A 1U rack shelf, 442 mm wide and 43.6 high, needs a lid over its front 266 mm that keeps fingers out and leaves the next unit its space, 0.85 mm above. With x from the middle, y from the front edge and z from the shelf's underside, it rests at z = 42.6 on four guide walls at x = −198, −88.4, 21.2 and 130.8, which have M2.5 threads at y = 5, 125 and 245, and it closes over tray walls whose outer faces are at x = ±219.9 above z = 16 and ±221 below. Rack brackets lie flat against both sides, with M4 screws through to the tray at y = 38.5 and 53.5, z = 35.5; the tray has 2.5 mm rivet holes at y = 261, z = 23.3 and 35.5; and an M3 screw head on its left wall at y = 8, z = 20 must stay reachable. Yearly need: 20,000.

With 0.85 mm to the next unit, no screw head may stand proud. I use 1 mm galvanised steel, painted, and countersink it for twelve M2.5 screws with small 4 mm heads; the cone takes 0.65 mm of the sheet. The screws tie the lid to all four guide walls, which support it along its depth.

The skirts are 1 mm thick and run down to z = 16.2. Their outer faces lie at ±221, in line with the tray's lower sides, so the brackets bear on a flat surface. The M4 screws pass through 4.8 mm holes and pull on the tray. Countersunk rivets hold the rear of each skirt.

A notch 7.5 mm wide, open at the bottom, leaves the screw on the left wall free. The lid is made in a progressive die, upside down, so that the skirts fold upward.

The part in CadQuery (millimetres):

```python
"""Top cover."""

import cadquery as cq

WIDTH = 442
HEIGHT = 43.6
T = 1
SIDE, MID = WIDTH / 2, HEIGHT / 2
SEAM_Z = 16.2
SEAM_Y = 266
SIDE_RIVETS = [(261, 35.5), (261, 23.3)]
BLOCK_SCREW = (8, 20)
RIVET_D = 2.4  # blind, ISO 15978
SUNK = {RIVET_D: (2.5, 5, 120), 2.5: (2.7, 4, 90), 3: (3.6, 5, 90), 4: (4.4, 7, 90)}
EAR_SCREWS = [(y, MID + dz) for y in (38.5, 53.5) for dz in (-13.7, 13.7)]
MODULE_W = 105
MODULE_PLAY = 0.3
DIVIDER_T = 4
BAY_PITCH = MODULE_W + 2 * MODULE_PLAY + DIVIDER_T
DIVIDERS = [-198 + i * BAY_PITCH for i in range(4)]
DIVIDER_SCREWS = (5, 125, 245)


def bent_block(width, height, r):
    """Block up from the seam, with its left and right top edges rounded."""
    return (
        cq.Workplane("XY", origin=(0, 0, SEAM_Z))
        .box(width, SEAM_Y, height, centered=(True, False, False))
        .edges("|Y and >Z")
        .fillet(r)
    )


cover = bent_block(WIDTH, HEIGHT - SEAM_Z, 2 * T).cut(
    bent_block(WIDTH - 2 * T, HEIGHT - T - SEAM_Z, T)
)
cover = cover.edges("|X and <Z").fillet(1.5)

cover = (
    cover.copyWorkplane(cq.Workplane("XY", origin=(0, 0, HEIGHT)))
    .pushPoints([(x, y) for x in DIVIDERS for y in DIVIDER_SCREWS])
    .cskHole(*SUNK[2.5], depth=T)
)

for s in (-1, 1):
    side = cq.Plane(origin=(s * SIDE, 0, 0), xDir=(0, s, 0), normal=(s, 0, 0))
    cover = (
        cover.copyWorkplane(cq.Workplane(side))
        .pushPoints([(s * y, z) for y, z in EAR_SCREWS if z > SEAM_Z])
        .hole(4.8, T)
        .pushPoints([(s * y, z) for y, z in SIDE_RIVETS])
        .cskHole(*SUNK[RIVET_D], depth=T)
    )

# notch for the M3 screw on the tray's left wall
notch = (
    cq.Workplane("YZ", origin=(-SIDE, 0, 0))
    .center(BLOCK_SCREW[0], BLOCK_SCREW[1] - 4)
    .slot2D(8 + 7.5, 7.5, 90)
    .extrude(T)
)

result = cover.cut(notch)
```
